A robot reducer's pinion drives two of these gears, one on each crank, at 2.6 to 1. The pinion has 15 teeth of module 1.25 at 20 degrees, with a profile shift of 0.9 and a 23 mm tip circle. Centres are 36 mm apart.

The crank carries a JIS D2001 15 x 10 x 1.25 spline. Snap rings of 17.7 mm outside diameter hold the gear axially, with 6.8 mm between them. The gear sits in a 58 mm round pocket, 1 mm above its floor, with 4.5 mm free in front. The floor has a 32 mm hole round the crank, 33 mm across its chamfer, and the crank's end stands 3 mm in front of the gear.

Tooth force is 260 N in service and 1.3 kN in an emergency stop. Backlash should be small, though our teeth can't be ground. Both gears must go on at the same timing, and a fitter must be able to pull them from the front. Quantity: 10,000 a year.

Fifteen teeth at 2.6 to 1 give 39. Unshifted, the pair would run on 1.25 x 54/2 = 33.75 mm, so a shift of 1.21 here, with the pinion's 0.9, opens the centres to 36 mm and leaves 0.06 mm of backlash. The quench takes up about half of that. The tip circle is 53.8 mm, 2.1 mm clear of the pocket.

The gear is turned from 16MnCr5 bar, its spline broached, its teeth hobbed, then case-hardened with the faces ground. At 7 mm wide the peak load is 1,300/(7 x 1.25) = 149 N/mm² before the tooth form factor, which carburised teeth bear.

A 22 mm recess, 0.2 mm deep, seats the front snap ring. Two M6 holes, 16 mm from the axis, take the screws of a puller whose centre screw bears on the crank's end and draws the gear the 10 mm that it needs to come off. Screws jacked against the pocket's floor would stand over the edge of its hole, with only 1.5 mm of a 4 mm flat end on the floor. One of two plain 5 mm holes is countersunk, in line with a tooth and a spline space, and marks the timing.

CAD program (FreeCAD, mm):

```python
"""Spur gear. A tooth, a spline space and the countersunk one of the plain holes lie on +x: the timing of both cranks."""

import math
import FreeCAD as App
import Part
from FreeCAD import Vector

EDGE = 0.5  # usual chamfer
MODULE, PRESSURE_ANGLE = 1.25, 20
GEAR_TEETH = 39
GEAR_SHIFT = 1.21
GEAR_TIP_D = 53.8
GEAR_W = 7
ROOT_ROUND = 0.3  # height of the rounded bottom of a tooth space
GEAR_HOLE_R, GEAR_HOLE_D = 16, 5
TIMING_CSK_D = 5.8  # marks one of the plain holes
JACK_THREAD, JACK_CSK_D = 6, 6.6
RING_SEAT_D, RING_SEAT_DEPTH = 22, 0.2
SPLINE_MODULE = 1.25
SPLINE_TEETH = 10
SPLINE_SHIFT = 0.8
SPLINE_BORE_D = 12.5
SPLINE_MAJOR_D = 15


def polar(radius, angle):
    return Vector(radius * math.cos(math.radians(angle)), radius * math.sin(math.radians(angle)), 0)


GEAR_HOLE_SPOTS = [(GEAR_HOLE_R, 0), (-GEAR_HOLE_R, 0)]
JACK_SPOTS = [(0, GEAR_HOLE_R), (0, -GEAR_HOLE_R)]


def countersink(x, y, d, mouth_d):
    """The 90 degree mouth of a hole in the top face."""
    depth = (mouth_d - d) / 2
    return Part.makeCone(d / 2, mouth_d / 2, depth, Vector(x, y, GEAR_W - depth))


def flank(module, teeth, shift, r0, r1, thinning, steps=8):
    """(radius, half tooth angle) along an involute flank from r0 to r1."""
    alpha = math.radians(PRESSURE_ANGLE)
    base = module * teeth / 2 * math.cos(alpha)
    half = (math.pi / 2 + 2 * shift * math.tan(alpha) - thinning / module) / teeth + math.tan(alpha) - alpha
    r0 = max(r0, base)
    radii = [r0 + (r1 - r0) * (k / steps) ** 1.5 for k in range(steps + 1)]
    return [(r, math.degrees(half - math.tan(math.acos(base / r)) + math.acos(base / r))) for r in radii]


def spline(points):
    curve = Part.BSplineCurve()
    curve.interpolate(points)
    return curve.toShape()


def toothed(module, teeth, shift, tip_d, thinning=0, root_d=None, root_round=0):
    """Outline of involute teeth, one of them on +x."""
    root = root_d / 2 if root_d else module * (teeth / 2 - 1.25 + shift)
    side = flank(module, teeth, shift, root + root_round, tip_d / 2, thinning)
    pitch, (r0, a0), (r1, a1) = 360 / teeth, side[0], side[-1]
    edges = []
    for at in (k * pitch for k in range(teeth)):
        edges += [
            spline([polar(r, at - a) for r, a in side]),
            Part.Arc(polar(r1, at - a1), polar(r1, at), polar(r1, at + a1)).toShape(),
            spline([polar(r, at + a) for r, a in reversed(side)]),
            Part.Arc(polar(r0, at + a0), polar(root, at + pitch / 2), polar(r0, at + pitch - a0)).toShape(),
        ]
    return Part.Face(Part.Wire(edges))


gear = toothed(MODULE, GEAR_TEETH, GEAR_SHIFT, GEAR_TIP_D, root_round=ROOT_ROUND).extrude(Vector(0, 0, GEAR_W))
bore = toothed(SPLINE_MODULE, SPLINE_TEETH, SPLINE_SHIFT, SPLINE_MAJOR_D, root_d=SPLINE_BORE_D)
gear = gear.cut(bore.extrude(Vector(0, 0, GEAR_W)))
for x, y in GEAR_HOLE_SPOTS:
    gear = gear.cut(Part.makeCylinder(GEAR_HOLE_D / 2, GEAR_W, Vector(x, y, 0)))

gear = gear.cut(Part.makeCylinder(RING_SEAT_D / 2, RING_SEAT_DEPTH, Vector(0, 0, GEAR_W - RING_SEAT_DEPTH)))
for x, y in JACK_SPOTS:
    gear = gear.cut(Part.makeCylinder(JACK_THREAD / 2, GEAR_W, Vector(x, y, 0)))
    gear = gear.cut(countersink(x, y, JACK_THREAD, JACK_CSK_D))
gear = gear.cut(countersink(*GEAR_HOLE_SPOTS[0], GEAR_HOLE_D, TIMING_CSK_D))
gear = gear.cut(Part.makeCone(SPLINE_BORE_D / 2 + EDGE, 0, SPLINE_BORE_D / 2 + EDGE))  # lead-in of the spline

result = gear
Part.show(result)
```
